Between a robot's wrist and its carton clamp we need a spacer that sets the clamp 100 mm below the tool flange. The flange follows ISO 9409-1-50-4-M6: four M6 threads on a 50 mm circle, a 31.5 mm recess and a 6 mm dowel. Below, the clamp's hub is a ring 25 mm thick, 150 mm across, with a 40 mm hole. A connector box stands on the hub beside the post, with its near side 43 mm from the axis. With a 10 kg carton and the clamp held level, the top sees about 50 Nm. Twelve a year, and the post must be light.

With 50 Nm to carry, stiffness and light weight lead to a tube with a closed top. I turn it from 6061, 80 mm across, which passes the connector box with 3 mm to spare. The bore is 62 mm. The wall then sees 50,000 / 32,100 = 1.6 MPa, so the 9 mm wall isn't there for strength: it gives room for four M5 threads in the lower rim, which hold the hub.

The top is 10 mm thick. It has a 3 mm spigot for the flange's recess, four 6.6 mm holes and one for the dowel. The M6 screws go in from below, through the open bore, and their heads just clear its wall: they reach 30 mm from the axis, and the bore 31.

It needs two chuckings, its bolt circles are drilled in a jig, and it is anodised.

The part in build123d (millimetres):

```python
"""Clamp post."""

import math
from build123d import *

POST_R = 40
POST_BORE = 31
CLAMP_POST_L = 100
DOWN = (0, 0, -1)
CLEARANCE = {3: 3.4, 4: 4.5, 5: 5.5, 6: 6.6, 8: 9, 10: 11}
COUNTERBORE = {3: 6.5, 4: 8, 5: 10, 6: 11, 8: 15}
CUT = Mode.SUBTRACT


def facing(way, points):
    """Places of holes and screws on a face that looks that way."""
    return [Plane(point, z_dir=way).location for point in points]


def polar(r, angle, z=0):
    return r * math.cos(math.radians(angle)), r * math.sin(math.radians(angle)), z


def circle_of(r, count, z, turn=0):
    return [polar(r, turn + 360 * k / count, z) for k in range(count)]


def sunk(spots, depth):
    return [spot * Pos(0, 0, -depth) for spot in spots]


def holes(spots, d, depth):
    """Plain, reamed or tapped holes; threads stand at their major diameter."""
    add([spot * Solid.make_cylinder(d / 2, depth, Plane.XY.offset(-depth)) for spot in spots], mode=CUT)


def screw_holes(spots, size, depth, seat=0):
    holes(spots, CLEARANCE[size], depth)
    if seat:
        holes(spots, COUNTERBORE[size], seat)


def turned(points, mode=Mode.ADD, at=Location()):
    """Revolves (radius, z) about z; a third number chamfers that corner."""
    corners = []
    for k, (r, z, *size) in enumerate(points):
        for other in (points[k - 1], points[(k + 1) % len(points)]) if size else (None,):
            step = size[0] / math.dist(other[:2], (r, z)) if other else 0
            corners.append((r + step * (other[0] - r), 0, z + step * (other[1] - z)) if other else (r, 0, z))
    add(at * Solid.revolve(Face(Wire.make_polygon(corners)), 360, Axis.Z), mode=mode)


TOOL_SCREWS = facing(DOWN, circle_of(25, 4, 0, 45))
TOOL_DOWEL = facing(DOWN, [(25, 0, 0)])
HUB_SCREWS = facing(DOWN, circle_of(35.5, 4, 0, 45))
TOOL_PILOT, TOOL_WALL = 31.5, 10


def tool_mount(wall):
    """Screw holes and dowel hole of ISO 9409-1-50-4-M6."""
    screw_holes(sunk(TOOL_SCREWS, -wall), 6, wall)
    holes(sunk(TOOL_DOWEL, -wall), 6.1, wall)


PILOT = [(4.5, 3), (TOOL_PILOT / 2 - 0.025, 3, 0.5), (TOOL_PILOT / 2 - 0.025, 0)]

with BuildPart() as part:
    turned([*PILOT, (POST_R, 0, 1), (POST_R, -CLAMP_POST_L, 0.5), (POST_BORE, -CLAMP_POST_L, 0.5), (POST_BORE, -TOOL_WALL), (4.5, -TOOL_WALL)])
    tool_mount(TOOL_WALL)
    holes(sunk(HUB_SCREWS, -CLAMP_POST_L), 5, 14)

result = part.part
```
